A pair of these carries the pilot's camera on a racing quadcopter, one on each side. One shape should serve both sides. 800 a year.

Datum: the axis of the front post, at the height of the camera's pivot.

- The post is a knurled metal rod, 5.2 mm over the crests, with 30 mm clear between two plates.
- The camera's pivot axis lies 10 mm behind the post. The camera's flat side is 1.5 mm inward of the post's axis.
- An M2 × 5 screw, head 4 mm across, enters a side thread 3.8 mm deep. It is both the pivot and the clamp for a tilt of 0 to 45°.
- The camera weighs 6 g and sees 10 g at full thrust, about 0.6 N.
- The user slides it up or down the post by hand. It must then stay put, without tools.
- Post diameters and part sizes scatter by a tenth or so.

To slide by hand and still hold, the bracket must spring onto the post. Two rings, each 4 mm high and slit by 0.8 mm, have a bore of 4.95 mm. The 5.2 mm knurl opens them by 0.25 mm, a strain of about 1%, which PA12 takes. A closed nylon ring would have to stretch by 5%.

I expect some 15 N of sliding force for the pair, to be tested, against 0.6 N in flight. The bore may run from 4.89 to 5.05 mm and still grips. At 5.05 mm a thin post of 5.1 mm opens the rings by only 0.05 mm, which leaves some 3 N for the pair. At 5.10 mm that post wouldn't open them at all, and the camera would slide.

The rings span 16 mm, so the camera can't rock on the post. A 3 mm cheek joins them and reaches back to the pivot, tapering from 16 to 9 mm in height. The screw's head sits in a recess 1 mm deep, so 2 mm is clamped and 3 mm of thread enters the camera.

The shape is the same above and below the pivot, so the piece fits the other side when turned over. Powder printing needs no mould for it.

The model, in OpenSCAD:

```openscad
// Camera bracket. About the right nose standoff, at the pivot's height. Turned over, it serves on the left. Its rings spring onto the knurl.

$fn = 96;
eps = 0.01;

M2_CLEAR = 2.4;
NOSE_POST = [11, -69];
KNURL_D = 5.2;  // over the crests that the knurl raises
LEAD_IN = 0.3;
PIVOT_Y = -59;
CAMERA_W = 19;
CHEEK_T = 3;
CHEEK_TAIL = 3.8;
CHEEK_H = 9;
CHEEK_R = 3.5;
CHEEK_RECESS_D = 4.4;
CHEEK_RECESS = 1;
GRIP_D = 7;
GRIP_H = 4;
GRIP_SPAN = 16;
GRIP_BORE = KNURL_D - 0.25;
GRIP_SLIT = 0.8;

inner = NOSE_POST[0] - CAMERA_W / 2;
pivot = PIVOT_Y - NOSE_POST[1];
root = KNURL_D / 2 + 0.1;
root_r = 0.3;
tail = pivot + CHEEK_TAIL;
taper = atan((GRIP_SPAN - CHEEK_H) / 2 / (tail - root));  // slope of the cheek's long edges
rings = [-GRIP_SPAN / 2, GRIP_SPAN / 2 - GRIP_H];
bore = GRIP_BORE / 2;

module ring() {
    difference() {
        rotate_extrude()
            polygon([
                [bore + LEAD_IN, 0], [GRIP_D / 2, 0], [GRIP_D / 2, GRIP_H],
                [bore + LEAD_IN, GRIP_H], [bore, GRIP_H - LEAD_IN], [bore, LEAD_IN]
            ]);
        translate([0, -GRIP_SLIT / 2, -eps])
            cube([GRIP_D, GRIP_SLIT, GRIP_H + 2 * eps]);
    }
}

// A trapezoid that narrows towards the tail, with each corner rounded
module cheek_outline() {
    hull()
        for (side = [-1, 1]) {
            translate([root + root_r, side * (GRIP_SPAN / 2 - root_r / tan((90 - taper) / 2))])
                circle(r = root_r);
            translate([tail - CHEEK_R, side * (CHEEK_H / 2 - CHEEK_R / tan((90 + taper) / 2))])
                circle(r = CHEEK_R);
        }
}

module pivot_hole() {
    translate([inner - CHEEK_T, pivot, 0])
        rotate([0, 90, 0]) {
            translate([0, 0, -eps])
                cylinder(d = M2_CLEAR, h = CHEEK_T + 2 * eps);
            translate([0, 0, -eps])
                cylinder(d = CHEEK_RECESS_D, h = CHEEK_RECESS + eps);
        }
}

difference() {
    union() {
        translate([inner - CHEEK_T, 0, 0])
            rotate([90, 0, 90])
                linear_extrude(CHEEK_T)
                    cheek_outline();
        for (z = rings)
            translate([0, 0, z])
                ring();
    }
    pivot_hole();
}
```
